A potted LED driver in a floodlight gives off 5 W through the base of its metal case, 43 × 144 mm, and this part leads that heat into the housing. The driver is screwed to two round bosses, 6.5 mm across at 153 mm centres, which hold its base 0.8 mm above the tops of 13 cast ribs, each 2.5 mm wide and 43 mm long, at 11 mm pitch between the bosses. It should stay in place while the driver is lowered onto it, and 20,000 are needed a year.

The bosses fix the gap, so the pad must be a little thicker than 0.8 mm and soft enough to give way. I take filled silicone sheet, 1 mm thick and of 2 W/m K. The driver's screws press it by 0.2 mm onto the ribs.

Only the rib tops carry heat: 13 × 2.5 × 43 = 1,400 mm². The pad then adds 5 × 0.0008 / (2 × 0.0014) = 1.4 K, so wider ribs or a better filler would gain little.

It is as wide as the driver, 43 mm, but 167 mm long, so that it reaches past both bosses. Two 7 mm holes drop over them and keep the pad in place before the driver goes in. The corners are rounded by 6 mm, and the shape is cut on a steel-rule die.

The part in CadQuery (millimetres):

```python
"""Driver pad."""

import cadquery as cq

DRIVER_SIZE = (43, 144, 32)
DRIVER_PITCH = 153
BED_PAD_T = 1

pad = (
    cq.Workplane("XY")
    .rect(DRIVER_SIZE[0], DRIVER_PITCH + 14)
    .extrude(BED_PAD_T)
    .edges("|Z")
    .fillet(6)
    # over the driver's two bosses
    .cut(
        cq.Workplane("XY")
        .pushPoints([(0, -DRIVER_PITCH / 2), (0, DRIVER_PITCH / 2)])
        .circle(3.5)
        .extrude(BED_PAD_T)
    )
)

result = pad
```
